This holder joins the little finger's servo and linkage to the hand base of an exoskeleton. Datum: the seat on the base, directly under the linkage's foot pivot; x outward from the thumb, y to the wrist, z up, in mm.

- Pivot block: its outer face is at x 2.38; M2 screws come through it at (y 10, z 6) and (y 22, z 23).
- Servo: case 35.8 high, 19.6 along y, 23 along x, with its output face at x 10.6 and its axis at y 38, z 26.3. The case reaches 9.8 above the axis. Two M2 screws enter the face 17 below the axis, 6 to each side. The horn is 14 across.
- Crank: swings above the axis between x 3 and 7.5.
- Lever and rocker: their plates on this side run at x 2.75 to 4.27, past the block, and turn on pivots at (y 0, z 6) and (y 11.7, z 28.1), with eyes of 4 radius. Both swing from 6° behind upright to 56° toward the fingertips. Upright, the rocker has another such eye 8.5 behind its pivot and 13 above it.
- Base: M2 screws from below at (6.5, 19) and (6.5, 45); a 2.5 peg, 1.5 high, at (6.5, 32).
- Lead guard: rests at z 22, with an M2 screw at (19.9, 52.3).

Driving puts up to 22 N between block and servo; a clenched fist pulls the servo up with 88 N. Twenty a year.

The drive's 22 N and the fist's pull act between the pivot block and the servo, so both belong on one piece, which keeps their distance fixed. Sintered PA12 makes that shape without tooling.

The servo slides into a sleeve with 2 mm walls and 0.2 mm of play a side. Above z 14.5 the sleeve holds about the first 12 mm of the case, and its closed top takes the fist's pull. A 15 mm hole lets the horn through, and countersunk screws hold the face.

The post behind the pivot block is 5.1 mm thick, with a pocket that leaves a 1.5 mm wall. Above the 6 mm foot, post and sleeve would not touch, so a strut 5 mm high ties them together at z 17 to 22, nearer to the rod's pull. The foot takes inserts for the two base screws and has a hole with 0.2 mm of play round the peg. A ledge on the sleeve's rear carries the guard.

The part in CadQuery (millimetres):

```python
"""Little cradle. Drawn with x away from the thumb, as in the brief, then mirrored: in the result x points to the thumb, and the servo lies at negative x."""

import cadquery as cq

bar_t = 4.76  # acetal plate, 3/16 inch
m2_clear = 2.2
m2_sink = 4.5
insert_d = 3
insert_l = 4
wall, thin_wall = 2, 1.5
play = 0.2
lead_in = 0.3
block_holes = [(10, 0), (22, 17)]
pivot_z = 6
servo_l, servo_w, servo_h, servo_r = 35.8, 19.6, 23, 2.5
servo_nose = servo_w / 2
servo_holes = [(-6, -17), (6, -17)]
horn_d = 14
horn_pass = horn_d + 1
servo_face, servo_z = 10.6, 26.3
front_row = 38  # output axis behind the lever's pivot
post_face, post_front, post_rear, post_top, post_knee, post_toe = 7.5, 4.6, 26, 28, 17.2, 4.5
strut_z = (17, 22)
sleeve_end, sleeve_low = 22.8, 14.5
guard_low = 22
guard_in = 17
guard_back = 16.6
guard_screw = (19.9, 14.3)
foot_x = 6.5
foot_front = 19
foot_h = 6
foot_toe = 3
foot_boss = (7, 7, 9)
peg_d, peg_h = 2.5, 1.5


def slab(xs, ys, zs):
    """A block between two values on each axis."""
    return (
        cq.Workplane("XY")
        .box(xs[1] - xs[0], ys[1] - ys[0], zs[1] - zs[0], centered=False)
        .translate((xs[0], ys[0], zs[0]))
    )


def side_view(x):
    """The plane at x, with the hand's y and z as its axes."""
    return cq.Workplane("YZ", origin=(x, 0, 0))


def flare(plane, width, length, radius):
    """The lead-in at the mouth of a pocket that goes along the plane's normal."""
    mouth = (
        cq.Sketch()
        .rect(width + 4 * lead_in, length + 4 * lead_in)
        .vertices()
        .fillet(radius + 2 * lead_in)
    )
    return plane.placeSketch(mouth).extrude(3 * lead_in, taper=45)


def foot_holes(row):
    """Two screws, and between them the peg that locates a cradle."""
    rear = row + 7
    return [(foot_x, foot_front), (foot_x, rear)], (foot_x, (foot_front + rear) / 2)


def cradle(row):
    """Post for the pivot block, foot, and sleeve for the servo."""
    inner, outer = servo_nose + play, servo_nose + play + wall
    top, wall_x = servo_z + outer, servo_face - wall
    screws, peg = foot_holes(row)
    seat = insert_l + 0.8

    # sleeve
    part = (
        side_view(wall_x)
        .center(row, top - (top + 5) / 2)
        .rect(2 * outer, top + 5)
        .extrude(sleeve_end - wall_x)
        .edges("|X and >Z")
        .fillet(4)
        .faces("<X")
        .edges()
        .fillet(1)
    )
    part = part.cut(slab((0, 30), (0, 100), (-10, 0)))
    part = part.cut(slab((servo_face, 30), (0, 100), (0, sleeve_low)))
    part = part.union(slab((guard_in, sleeve_end), (row + inner, row + guard_back + 1), (sleeve_low, guard_low)))
    pocket = (
        side_view(servo_face)
        .center(row, servo_z + inner - (top + 5) / 2)
        .rect(2 * inner, top + 5)
        .extrude(servo_h)
        .edges("|X")
        .fillet(servo_r)
    )
    part = part.cut(pocket)
    mouth = cq.Workplane("ZY", origin=(sleeve_end, row, servo_z + servo_nose - servo_l / 2))
    part = part.cut(flare(mouth, servo_l + 2 * play, 2 * inner, servo_r))

    # post and foot
    post = (
        side_view(bar_t / 2)
        .polyline([(post_front, 0), (post_rear, 0), (post_rear, post_top), (post_knee, post_top), (post_front, post_toe)])
        .close()
        .extrude(post_face - bar_t / 2)
        .edges("|X and >Z")
        .fillet(2.5)
    )
    part = part.union(post)
    part = part.union(slab((bar_t / 2, servo_face), (foot_front - 3.5, row + outer - 1), (0, foot_h)))
    part = part.union(slab((-foot_toe, bar_t / 2), (foot_front - 3.5, foot_front + 3.5), (0, foot_h)))
    boss = (
        cq.Workplane("XY")
        .center(post_face + 0.5, foot_front)
        .rect(*foot_boss[:2])
        .extrude(foot_boss[2])
        .edges("|Z")
        .fillet(0.8)
    )
    part = part.union(boss)
    # pocket behind the pivot block
    part = part.cut(
        side_view(bar_t / 2)
        .polyline([(15.5, 9.5), (22, 9.5), (22, 17), (16.5, 17)])
        .close()
        .offset2D(1.5)
        .extrude(post_face - bar_t / 2 - thin_wall)
    )
    part = part.union(slab((post_face - 2, servo_face), (post_rear - 1, row - outer + 1), strut_z))  # strut from the post to the sleeve

    # holes
    part = part.cut(side_view(wall_x).center(row, servo_z).circle(horn_pass / 2).extrude(wall))
    part = (
        part.copyWorkplane(cq.Workplane("ZY", origin=(wall_x, row, servo_z)))
        .pushPoints([(z, y) for y, z in servo_holes])
        .cskHole(m2_clear, m2_sink, 90, depth=wall)
    )
    part = (
        part.copyWorkplane(cq.Workplane("ZY", origin=(bar_t / 2, 0, pivot_z)))
        .pushPoints([(z, y) for y, z in block_holes])
        .cboreHole(m2_clear, insert_d, insert_l + play, depth=post_face - bar_t / 2)
    )
    part = part.cut(cq.Workplane("XY").pushPoints(screws).circle(insert_d / 2).extrude(seat))
    part = part.cut(
        cq.Workplane("XY", origin=(guard_screw[0], row + guard_screw[1], guard_low))
        .circle(insert_d / 2)
        .extrude(-seat)
    )
    part = part.cut(cq.Workplane("XY").center(*peg).circle(peg_d / 2 + play).extrude(peg_h + 0.5))
    return part


part = cradle(front_row)

result = part.mirror("YZ")
```
